Each side of a spraying drone carries an 18 g whip antenna, and this bracket holds it to the floor plate inside the closed body; two per aircraft make 600 a year. Taking the plate's edge and top face as datum, the antenna's 6.35 mm SMA bulkhead thread lies level, 30 mm up, its shoulder rests on a face flush with the plate's edge, and its thread is 10 mm long with a 2 mm nut inside; two M3 x 8 screws come up through the plate and shell 13 mm in from the edge and 7 mm to each side. A cable grommet begins 29.5 mm in from the edge, and other brackets stand 29 mm to each side of the middle.

The antenna weighs 18 g, so stiffness against knocks matters more than strength. A piece of stock 6061 angle, 40 x 20 x 3 mm, already has the right shape. It needs only sawing to 24 mm, three holes and anodising.

The long leg stands upright with its outer face flush with the plate's edge, where the antenna's shoulder seats. The 6.5 mm hole is 30 mm up, which leaves 10 mm of metal above its centre. With 3 mm of wall and a 2 mm nut, 5 mm of the bulkhead thread is left for the cable's plug.

The 20 mm foot ends 9.5 mm short of the grommet. Its two holes are tapped M3, so no nuts have to be held inside the body. Three millimetres give six turns of thread. The 24 mm length leaves 5 mm outside each screw's centre and 17 mm to the next bracket.

CAD program (CadQuery, mm):

```python
"""Antenna bracket. Stock angle; its heel stands at the plate's edge."""

import cadquery as cq

BOTH = (1, -1)
PLATE_Z = 426
PLATE_T = 2
FLOOR_Z = PLATE_Z + PLATE_T
PLATE_X = 144
ANGLE_FOOT, ANGLE_H, ANGLE_T, ANGLE_L, ANGLE_SCREW = 20, 40, 3, 24, (131, 7)
ANTENNA_Z = 458
SMA_HOLE = 6.5


result = (
    cq.Workplane("XZ")
    .polyline([
        (0, 0),
        (ANGLE_FOOT, 0),
        (ANGLE_FOOT, ANGLE_T),
        (ANGLE_T, ANGLE_T),
        (ANGLE_T, ANGLE_H),
        (0, ANGLE_H),
    ])
    .close()
    .extrude(ANGLE_L / 2, both=True)
    .faces("<Z")
    .workplane(origin=(0, 0, 0))
    .pushPoints([(PLATE_X - ANGLE_SCREW[0], side * ANGLE_SCREW[1]) for side in BOTH])
    .hole(3)
    .faces("<X")
    .workplane(origin=(0, 0, ANTENNA_Z - FLOOR_Z))
    .hole(SMA_HOLE)
)
```
